A quadcopter's speed controller board needs a lower half-case that is also its heat store.

- Datum: stack centre; depths from the board's underside.
- Transistors 0.75 to 0.85 high stand in rows at y = ±15. A 1 mm heat pad, 23 x 4.4, lies on each row and must be squeezed 15 to 25%.
- Other parts, up to 1.6 high, lie within x ±19, y ±6.
- The case may touch the board only where |x| > 14.4 and |y| > 7.6; the rest is live.
- Solder pads fill |x| < 13.8 beyond |y| = 20: stay clear.
- M3 stack screws at (±15.25, ±15.25).
- The upper case has M2 threads at (±18.3, ±9.6), behind the 1.6 mm board.
- Nut heads under the corners leave 3.2 mm of depth.
- Heat: 9 W for 27 s, rise below 60 K.
- 2,000 a year.

Storing heat and spreading it from two rows of transistors calls for aluminium. 6061-T6 is milled and anodised.

The shell is 3 mm high, 0.2 clear of the nut heads. Over the transistors it is 1.6 deep, so a 1 mm pad is squeezed to between 0.85 and 0.75. The middle goes to 2.2, which clears the 1.6 mm parts by 0.6 and leaves a 0.8 skin. All walls but the four corners are cut back 0.6 from the live copper, and the long sides step in to y = ±19.2, 0.8 from the solder pads.

M2 cap screws enter from below. Their heads lie in counterbores 2.1 deep, so nothing stands proud, and 0.9 mm of metal remains under them.

The shell weighs about 6.3 g. 9 W × 27 s / (6.3 × 0.9 J/K) is a rise of 43 K, even if no heat escapes.

The model, in FreeCAD:

```python
"""ESC base, modelled upside down: the origin is the stack centre, and z is the depth below the board's underside."""

import math
import FreeCAD as App
import Part
from FreeCAD import Vector

STACK = 15.25  # half of the 30.5 x 30.5 M3 stack pattern
M3_CLEAR = 3.2
M2_CLEAR = 2.2
EDGE = 0.4  # chamfer on plates
ESC_BASE_H = 3
ESC_CASE = [(-21, 22.4), (-17.7, 22.4), (-14.6, 19.2, 3.2), (14.6, 19.2, 3.2), (17.7, 22.4), (21, 22.4)]
ESC_ROOM = [(-20, 7), (-15.6, 7), (-15.6, 11.6), (-12.4, 11.6), (-12.4, 18.2), (12.4, 18.2), (12.4, 11.6), (15.6, 11.6), (15.6, 7), (20, 7)]
ESC_SCREWS = [(x, y) for x in (-18.3, 18.3) for y in (-9.6, 9.6)]
ESC_SCREW_SEAT, ESC_SCREW_SINK = 4.1, 2.1
ESC_RELIEF, ESC_CORNER = 0.6, (14.4, 7.6)  # the shells bear on their corners only, clear of the live copper
ESC_SKIN = 0.8
FET_ROOM = 1.6
SIDES = (-1, 1)
STACK_SCREWS = [(x * STACK, y * STACK) for x in SIDES for y in SIDES]


def outline(points, radius=0):
    """A flat face through the points, its corners rounded; a third number is that corner's own radius."""
    if sum(a[0] * b[1] - a[1] * b[0] for a, b in zip(points, points[1:] + points[:1])) < 0:
        points = points[::-1]
    spots, corners = [Vector(p[0], p[1], 0) for p in points], []
    for k, p in enumerate(spots):
        back, on = spots[k - 1] - p, spots[(k + 1) % len(spots)] - p
        half = back.getAngle(on) / 2
        cut = min((points[k][2] if len(points[k]) > 2 else radius) / math.tan(half), 0.48 * back.Length, 0.48 * on.Length)
        back.normalize()
        on.normalize()
        middle = (back + on).normalize()
        corners.append((p + back * cut, p + middle * (cut * (1 - math.sin(half)) / math.cos(half)), p + on * cut) if cut > 0.02 else (p,))
    edges = []
    for corner, following in zip(corners, corners[1:] + corners[:1]):
        if len(corner) == 3:
            edges.append(Part.Arc(*corner).toShape())
        edges.append(Part.LineSegment(corner[-1], following[0]).toShape())
    return Part.Face(Part.Wire(edges))


def both_sides(half):
    return half + [(p[0], -p[1], *p[2:]) for p in reversed(half)]


def both_ends(half):
    return half + [(-p[0], *p[1:]) for p in reversed(half)]


def break_top_edge(part, size=EDGE):
    top = max(part.Faces, key=lambda f: f.CenterOfMass.z)
    return part.makeChamfer(size, top.OuterWire.Edges)


def esc_middle():
    return outline(both_sides(ESC_ROOM[:3] + ESC_ROOM[-3:]), 1.6)


def esc_relief():
    x, y = ESC_CORNER
    return outline(both_sides(both_ends([(-26, y), (-x, y), (-x, 26)])))


def esc_shell(height):
    """A heat-sink shell with its open face on z = 0: a deep middle, and a land over each row of transistors."""
    part = outline(both_sides(ESC_CASE), 1.2).extrude(Vector(0, 0, height))
    part = break_top_edge(part)
    part = part.cut(outline(both_sides(ESC_ROOM), 1.6).extrude(Vector(0, 0, FET_ROOM)))
    part = part.cut(esc_middle().extrude(Vector(0, 0, height - ESC_SKIN)))
    part = part.cut(esc_relief().extrude(Vector(0, 0, ESC_RELIEF)))
    for x, y in STACK_SCREWS:
        part = part.cut(Part.makeCylinder(M3_CLEAR / 2, height + 2, Vector(x, y, -1)))
    return part.removeSplitter()


part = esc_shell(ESC_BASE_H)
for x, y in ESC_SCREWS:
    part = part.cut(Part.makeCylinder(M2_CLEAR / 2, ESC_BASE_H + 2, Vector(x, y, -1)))
    part = part.cut(Part.makeCylinder(ESC_SCREW_SEAT / 2, ESC_SCREW_SINK + 1, Vector(x, y, ESC_BASE_H - ESC_SCREW_SINK)))

result = part.removeSplitter()
Part.show(result)
```
